A robot's wrist swings 135° each way in a fork, with its drive in one jaw. In the other jaw it needs a hollow journal, through which a motor cable and its 14 mm plug pass. Depths run inward from the jaw's outer seat. The jaw has a 42 mm bore, 9 mm deep. In the wrist a 40 mm lip seal lies from 10 to 15 mm and a 40 mm ball bearing, which must float, from 15 to 22 mm. The seat is sunk 3 mm in a 65 mm recess and has four M3 threads on a 56 mm circle, with an O-ring of 47.5 mm mean diameter inside them. An 8 mm stop pin, pressed into the jaw 32.5 mm from the axis, must not work outward. A crash loads the bearing with about 2.4 kN. The fork is hosed with coolant. Make 400 a year.

The journal goes in from outside, after the wrist is in its fork, so its diameters step down inward. A flange of 64 mm is followed by a 41.98 mm pilot for the jaw's bore, then a 39.97 mm journal. The last step gives the greased bearing 0.03 mm of play to float.

The flange is 3 mm thick and lies flush in its recess. It covers the O-ring, and its rim, at a radius of 32 mm, overlaps the stop pin and keeps it in.

The bore is 33 mm, so the plug passes easily and the cable has room to twist. That leaves a 3.5 mm wall. At 2.4 kN, 9.5 mm from the jaw, bending is only 7 MPa. Steel is there for the seal's track: 42CrMo4, nickel-plated against coolant. Pilot, track and seat are turned in one chucking. Both mouths of the bore have a 1 mm chamfer for the cable.

The model, in FreeCAD:

```python
"""Wrist stub. Its z runs inward from the flange's outer face, so the jaw's outer seat lies at z = 3."""

from math import cos, radians, sin

import FreeCAD as App
import Part
from FreeCAD import Vector

LEAD_IN = 0.5
CLOSE_PLAY = 0.02  # the closer play of spigots, since the drive and this journal share an axis
STUB_PLAY = 0.03  # a support bearing floats on its greased stub, and the reducer's bearing alone locates the link
M3_CLEAR = 3.4
BEARING_5_BORE = 40
STUB_5_BORE, STUB_5_BORE_LEAD_IN = 33, 1
STUB_5_FLANGE, STUB_5_FLANGE_T = 64, 3
STUB_5_LENGTH = 25
STUB_5_PCD, STUB_5_COUNT = 56, 4
STUB_5_PILOT = 42
JAW_Y = 36
CHAMBER_Y = 45


def polar(r, angle):
    return Vector(r * cos(radians(angle)), r * sin(radians(angle)), 0)


def ring_of(pcd, count, start=0):
    return [polar(pcd / 2, start + 360 * k / count) for k in range(count)]


def turned(profile):
    """A profile of (radius, height) corners, revolved about z."""
    points = [Vector(r, 0, z) for r, z in profile]
    face = Part.Face(Part.makePolygon(points + points[:1]))
    return face.revolve(Vector(0, 0, 0), Vector(0, 0, 1), 360)


def wrist_stub_profile():
    flange = (STUB_5_FLANGE - CLOSE_PLAY) / 2
    pilot = (STUB_5_PILOT - CLOSE_PLAY) / 2
    journal = (BEARING_5_BORE - STUB_PLAY) / 2
    bore = STUB_5_BORE / 2
    pilot_end = STUB_5_FLANGE_T + CHAMBER_Y - JAW_Y
    c, bore_c = LEAD_IN, STUB_5_BORE_LEAD_IN
    outside = [
        (flange - c, 0),
        (flange, c),
        (flange, STUB_5_FLANGE_T - c),
        (flange - c, STUB_5_FLANGE_T),
        (pilot, STUB_5_FLANGE_T),
        (pilot, pilot_end - c),
        (pilot - c, pilot_end),
        (journal, pilot_end),
        (journal, STUB_5_LENGTH - c),
        (journal - c, STUB_5_LENGTH),
    ]
    inside = [
        (bore + bore_c, STUB_5_LENGTH),
        (bore, STUB_5_LENGTH - bore_c),
        (bore, bore_c),
        (bore + bore_c, 0),
    ]
    return outside + inside


def wrist_stub_cuts():
    return [Part.makeCylinder(M3_CLEAR / 2, STUB_5_FLANGE_T + 0.5, p) for p in ring_of(STUB_5_PCD, STUB_5_COUNT, 45)]


result = turned(wrist_stub_profile()).cut(wrist_stub_cuts())
Part.show(result)
```
